- Spins under a drone's nozzle and breaks liquid into droplets at its rim.
- Datum: underside of the fixed feed head, on the motor axis. Liquid falls from a ring-shaped opening between radii 5.2 and 13 mm, at up to 10 L/min.
- Shaft: 6 mm with a flat 2.5 mm from the axis, ending 7 mm below the datum, with an M3 thread in its end.
- Speed up to 16,000 rpm; the motor gives 0.3 N·m lasting.
- Contact with pesticides and fertiliser; changed by the crew when worn.
- 800 a year.

Motor torque limits the diameter. Flinging 0.167 kg/s off a 58 mm disc at 1,676 rad/s takes 0.167 x 1,676 x 0.029² = 0.24 N·m. A 66 mm disc would need the motor's full 0.3.

Acetal resists water and machines cleanly; each chemical still needs a soak test. Rim speed is 49 m/s and the stress only about 3 MPa. At 800 a year I turn and mill it, without a mould.

The middle is a flat well out to 16 mm radius, wider than the feed opening, so it catches all the liquid. From there the disc rises 3 mm to the rim. Twenty-four ribs, 1.2 mm thick, drive the liquid round and split it evenly. The hub has a D-shaped bore and stops 1.5 mm below the head. One M3 screw from below holds the disc.

The model, in CadQuery:

```python
"""Spray disc. The underside of the feed head is at z = -324; z points up along the motor axis."""

import math
import cadquery as cq

CLEAR = {3: 3.4, 4: 4.5, 5: 5.5, 6: 6.6, 8: 9}

SPINNER_SHAFT = 6
DISC_D, DISC_LOW, DISC_T, DISC_RIBS, DISC_HUB, SHAFT_FLAT = 58, -333, 2, 24, 7.5, 2.5
DISC_PROFILE = [(CLEAR[3] / 2, DISC_LOW), (16, DISC_LOW), (DISC_D / 2, DISC_LOW + 3), (DISC_D / 2, DISC_LOW + 3 + DISC_T), (16, DISC_LOW + DISC_T), (5.2, DISC_LOW + DISC_T),
                (5, DISC_LOW + DISC_HUB), (CLEAR[3] / 2, DISC_LOW + DISC_HUB)]


def d_shaft(d, start, end):
    flat = SHAFT_FLAT + d / 2 - SPINNER_SHAFT / 2
    half = math.sqrt((d / 2) ** 2 - flat ** 2)
    return (
        cq.Workplane("XY", origin=(0, 0, start))
        .moveTo(flat, -half)
        .lineTo(flat, half)
        .threePointArc((-d / 2, 0), (flat, -half))
        .close()
        .extrude(end - start)
    )


disc = cq.Workplane("XZ").polyline(DISC_PROFILE).close().revolve(360, (0, 0, 0), (0, 1, 0))

rib = (
    cq.Workplane("XZ")
    .polyline([(17, DISC_LOW + 1), (DISC_D / 2 - 0.5, DISC_LOW + 4), (DISC_D / 2 - 0.5, DISC_LOW + 6.5), (17, DISC_LOW + 4.2)])
    .close()
    .extrude(0.6, both=True)
)
for k in range(DISC_RIBS):
    disc = disc.union(rib.rotate((0, 0, 0), (0, 0, 1), 360 / DISC_RIBS * k))

disc = disc.cut(d_shaft(SPINNER_SHAFT + 0.1, DISC_LOW + DISC_T, DISC_LOW + DISC_HUB))

result = disc
```
